Gas leaves our vacuum pump through a 40 mm hole in the side of its aluminium base. Design the connection from there to the customer's KF40 hose.

The datum is the flat milled round the hole. The KF40 sealing face has to stand 23.5 mm in front of it, on the hole's axis. The flat is 56 mm wide and ends 27 mm above the axis, under a steel flange. An O-ring, 45 mm inside with 2.5 mm cord, lies in a groove in the flat, between 22 and 25.5 mm radius. The base can be tapped outside the groove.

KF40 means 55 mm outside, a 3 mm rim, a 15° back and a recess of 41.2 × 2.5 mm. The clamp needs room behind the rim. The hose may pull sideways with 100 N. The gas can be mildly corrosive. 400 a year, each removable with a hand tool.

KF flanges get clamped often and meet process gas, so the stub is 304L. It is turned in one piece, with no weld to leak, and its plate is then milled square.

The plate is 54 mm square and 5 mm thick. It covers the O-ring and fits the 56 mm flat. Its top edge comes level with the flat's, so it must not be oversize.

Four M4 screws sit in the corners, 22 mm off the centre lines each way. That puts them at 31.1 mm radius. Their 7 mm heads just pass the 55 mm flange, so a key reaches them straight from the front.

Between plate and flange is a tube, 44 mm outside with a 38 mm bore. About 14 mm of it is straight and leaves room for the clamp. The hose's 100 N bends it with under 1 MPa.

The part in CadQuery (millimetres):

```python
"""Exhaust stub."""

from math import radians, tan
import cadquery as cq

EDGE = 0.5  # chamfer on turned edges
CLEAR = {3: 3.4, 4: 4.5, 6: 6.6, 10: 10.5}  # clearance holes
EXHAUST_END = 181
EXHAUST_FLAT = 157.5
KF_R, KF_RIM, KF_RECESS_R, KF_RECESS, KF_TAPER, KF_TUBE_R, KF_BORE_R = 27.5, 3, 20.6, 2.5, 15, 22, 19
STUB_L, STUB_PLATE, STUB_T, STUB_CORNER = EXHAUST_END - EXHAUST_FLAT, 54, 5, 5
STUB_SCREWS = [(x, y) for x in (-22, 22) for y in (-22, 22)]
KF_BACK = STUB_L - KF_RIM - (KF_R - KF_TUBE_R) * tan(radians(KF_TAPER))

plate = (
    cq.Workplane("XY")
    .rect(STUB_PLATE, STUB_PLATE)
    .extrude(STUB_T)
    .edges("|Z")
    .fillet(STUB_CORNER)
    .faces(">Z")
    .workplane()
    .pushPoints(STUB_SCREWS)
    .hole(CLEAR[4])
)

tube = (
    cq.Workplane("XZ")
    .polyline([(0, 0), (KF_TUBE_R, 0), (KF_TUBE_R, KF_BACK), (KF_R, STUB_L - KF_RIM), (KF_R, STUB_L), (0, STUB_L)])
    .close()
    .revolve(360, (0, 0, 0), (0, 1, 0))
)

result = (
    plate.union(tube)
    .faces(">Z")
    .workplane()
    .cboreHole(2 * KF_BORE_R, 2 * KF_RECESS_R, KF_RECESS)
    .edges(">Z")
    .chamfer(0.2)
    .edges("%CIRCLE")
    .filter(lambda e: abs(e.radius() - KF_BORE_R) < 1e-4)
    .chamfer(EDGE)
)
```
